We need to bring the light of a small green LED from a circuit board up to a clear dome on top of a sensor, 30,000 times a year.

All positions are from the body's middle plane (x) and its base (z). The LED sits on the board's face at x 8, z 75, and shines toward the middle. The dome is over x 0, with its inner top at z 93. Between them is the body's roof, from z 84.5 up to a deck at z 86, with a slot 13.2 mm long in x and 2.6 wide. The part goes in through that slot from above and has to close it. The board carries mains, so stay at least 1 mm away from it. Range: -25 to +55 °C.

Light has to turn a right angle, so the part is an elbow with a 45° face at the bend. In clear polycarbonate, light is totally reflected beyond about 39°, so the face needs no mirror coating. Injection moulding in polished steel gives the smooth faces this relies on.

The level arm is 3 mm high, centred on z 75, and ends at x 6.5, 1.5 mm short of the board. The upright is 3 x 2.4 mm and ends at z 91.5 under the dome, with rounded top edges.

The arm has to pass the slot, so the whole elbow is 2.4 mm thick. A 13 mm long block then fills the slot through the roof's 1.5 mm. Above it a flange, 15.4 x 4.8 x 1.2 mm, lies on the deck all round the slot and takes the bond. The gate is on the flange, out of the light's way.

The model, in FreeCAD:

```python
"""Light pipe. An elbow with a 45 degree mirror: it leads the green LED's light up into the dome. Its flange is bonded on the deck.

x is the brief's x, and y is the height that the brief calls z. Here z runs across the elbow's thickness, from its middle.
"""

import FreeCAD as App
import Part
from FreeCAD import Vector

THIN = 1.5
BOARD_X = 8
SEAT = 86.5
DECK_DEPTH = 0.5
PIPE_W = 3
PIPE_T = 2.4
PIPE_Z = (75, 91.5)
PIPE_REACH, PIPE_RIM, PIPE_FLANGE_T = BOARD_X - THIN, 1.2, 1.2

r, (low, top), deck = PIPE_W / 2, PIPE_Z, SEAT - DECK_DEPTH

points = [(-r, top), (-r, low + r), (r, low - r), (PIPE_REACH, low - r), (PIPE_REACH, low + r), (r, low + r), (r, top)]
outline = Part.makePolygon([Vector(x, y, -PIPE_T / 2) for x, y in points + points[:1]])
pipe = Part.Face(outline).extrude(Vector(0, 0, PIPE_T))
pipe = pipe.makeFillet(1, [e for e in pipe.Edges if e.CenterOfMass.y > top - 0.01 and e.BoundBox.ZLength > PIPE_T / 2])

bar = Part.makeBox(2 * PIPE_REACH, THIN, PIPE_T, Vector(-PIPE_REACH, deck - THIN, -PIPE_T / 2))

flange_x, flange_z = PIPE_REACH + PIPE_RIM, PIPE_T / 2 + PIPE_RIM
flange = Part.makeBox(2 * flange_x, PIPE_FLANGE_T, 2 * flange_z, Vector(-flange_x, deck, -flange_z))

result = pipe.multiFuse([bar, flange]).removeSplitter()
Part.show(result)
```
